This is the lowest plate of a small quadcopter's body. It clamps four arms from below and carries the flight camera's two side plates at the nose. We need 1,000 a year.

Datum: body centre, x right, y forward, millimetres.
- Arm screws, M3 button heads 1.65 high, from below: (±26.4, ±23.4) and (±14.7, ±27.3).
- Two more M3 screws at (±10.2, 0).
- Camera side plates: M3 screws at (±14, 77), and a tab on each, 4.6 long and 2.2 thick, centred on (±12.3, 44.8).
- The same two screws hold a soft skid under the nose. Their heads, also 1.65 high, bear on 1.5 long steel sleeves below this plate.
- Screw heads at (±15.25, ±15.25), above this plate, must be reached by a driver from below.
- Each arm lifts 18 N at its motor, (±87, ±68).
- The arms' underside is 6 above the ground; no screw head may touch flat ground.
- Give 2 mm cable ties somewhere to hold.
- Outdoor use, hard landings, low mass.

Every opening goes straight through, so the plate is routed from phenolic laminate sheet. At 2.5 mm thick, it leaves 6 - 2.5 - 1.65 = 1.85 mm between the arm screws' heads and the ground. The camera screws' heads sit 1.5 mm lower, on the skid's sleeves, and keep 0.35 mm.

The outline spreads to the arm screws and draws in to about 39 mm wide between them, where the roots of the front and rear arms meet and reach no further out. A narrower nose runs forward to the camera screws. Four windows open under the upper screw heads for the driver; they and a central window also save mass. Their inside corners are 1.1 mm or more, so a 2 mm cutter can make them.

M3 holes are 3.2 mm. The tab slots are 2.5 mm wide, 0.15 mm of play a side, and their straight part is as long as the tab, so its square ends fit between the round ends. Their upper mouths have a 0.4 mm chamfer, because the tabs enter blind from above. Slots 2.2 mm wide behind the camera take the cable ties.

The part in CadQuery (millimetres):

```python
"""Bottom plate."""

import math
import cadquery as cq

FLOOR_T = 2.5  # the plate's thickness
M3_HOLE = 3.2
LEAD_IN = 0.4  # chamfer at the tab slots' upper mouths
CENTRE_HOLE = 3
OUTER_BOLT = (26.4, 23.4)
INNER_BOLT = (14.7, 27.3)
KEY_BOLT = (10.2, 0)
CHEEK_X = 14
NOSE_BOLT = (CHEEK_X, 77)
CLAMP_SIDE = [(33.6, 23, 7), (17.6, 0, 9), (33.6, -23, 7)]
CLAMP_END = [(29.5, -29.5, 4), (21.5, -29.5, 12), (12, -33, 4.5), (3.2, -19.3, 4)]
BOTTOM_NOSE = [(0, 79, 18), (12.5, 84.4, 3), (17.5, 80, 3), (17, 44, 32), (30, 28, 4)]
BOTTOM_HALF = BOTTOM_NOSE + CLAMP_SIDE + CLAMP_END
STACK_WINDOW = [(5.8, 5.8, 1.3), (12, 6.3, 3), (19.8, 15.3, 3), (15.3, 19.8, 3), (6.3, 12, 3)]
DROP_WINDOW_HALF = [(0, 30.5, 1.1), (3.6, 18, 4), (1.8, 14, 1.5)]
TIE_SLOTS = [((8.1, 32.4), (8.1, 34.4)), ((20.5, 32), (17.9, 36.7))]
TIE_SLOT = 2.2
TAB_Y, TAB_L, TAB_PLAY = 44.8, 4.6, 0.15
CHEEK_IN = 11.2
WEB_T = 2.2
TAB_X, TAB_SLOT = CHEEK_IN + WEB_T / 2, WEB_T + 2 * TAB_PLAY


def whole(half):
    """The right half of an outline, and its mirror image."""
    return half + [(-x, y, r) for x, y, r in half[::-1] if x]


def pair(point):
    return [(point[0], point[1]), (-point[0], point[1])]


def four(point):
    return pair(point) + pair((point[0], -point[1]))


def outline(corners):
    """The closed outline of straight edges that meet in rounded corners."""
    sketch = cq.Workplane("XY")
    for i, (x, y, r) in enumerate(corners):
        before, after = corners[i - 1], corners[(i + 1) % len(corners)]
        at = cq.Vector(x, y)
        a = (cq.Vector(*before[:2]) - at).normalized()
        b = (cq.Vector(*after[:2]) - at).normalized()
        half = a.getAngle(b) / 2
        run = r / math.tan(half)
        start, end = at + a * run, at + b * run
        middle = at + (a + b).normalized() * (r / math.sin(half) - r)
        sketch = sketch.lineTo(start.x, start.y) if i else sketch.moveTo(start.x, start.y)
        sketch = sketch.threePointArc((middle.x, middle.y), (end.x, end.y))
    return sketch.close()


def slot(start, end, width):
    """A round-ended slot between two centres."""
    run = cq.Vector(*end) - cq.Vector(*start)
    middle = cq.Vector(*start) + run * 0.5
    return (
        cq.Workplane("XY")
        .center(middle.x, middle.y)
        .slot2D(run.Length + width, width, math.degrees(math.atan2(run.y, run.x)))
    )


def flipped(corners, sx, sy):
    return [(sx * x, sy * y, r) for x, y, r in corners]


QUADRANTS = [(1, 1), (-1, 1), (1, -1), (-1, -1)]

plate = outline(whole(BOTTOM_HALF)).extrude(FLOOR_T)
plate = plate.cut(outline(whole(DROP_WINDOW_HALF)).extrude(FLOOR_T))
for sx, sy in QUADRANTS:
    plate = plate.cut(outline(flipped(STACK_WINDOW, sx, sy)).extrude(FLOOR_T))
for start, end in TIE_SLOTS:
    for a, b in zip(pair(start), pair(end)):
        plate = plate.cut(slot(a, b, TIE_SLOT).extrude(FLOOR_T))
plate = plate.cut(
    cq.Workplane("XY")
    .pushPoints(pair((TAB_X, TAB_Y)))
    .slot2D(TAB_L + TAB_SLOT, TAB_SLOT, 90)
    .extrude(FLOOR_T)
)

# the two slots for the cheeks' tabs
mouths = cq.selectors.BoxSelector(
    (-TAB_X - TAB_SLOT, TAB_Y - TAB_L, FLOOR_T - 0.1),
    (TAB_X + TAB_SLOT, TAB_Y + TAB_L, FLOOR_T + 0.1),
)
plate = plate.faces(">Z").edges(mouths).chamfer(LEAD_IN)

plate = (
    plate.faces(">Z")
    .workplane(origin=(0, 0, 0))
    .pushPoints(four(OUTER_BOLT) + four(INNER_BOLT) + pair(KEY_BOLT) + pair(NOSE_BOLT))
    .hole(M3_HOLE)
)
plate = plate.faces(">Z").workplane(origin=(0, 0, 0)).hole(CENTRE_HOLE)

result = plate
```
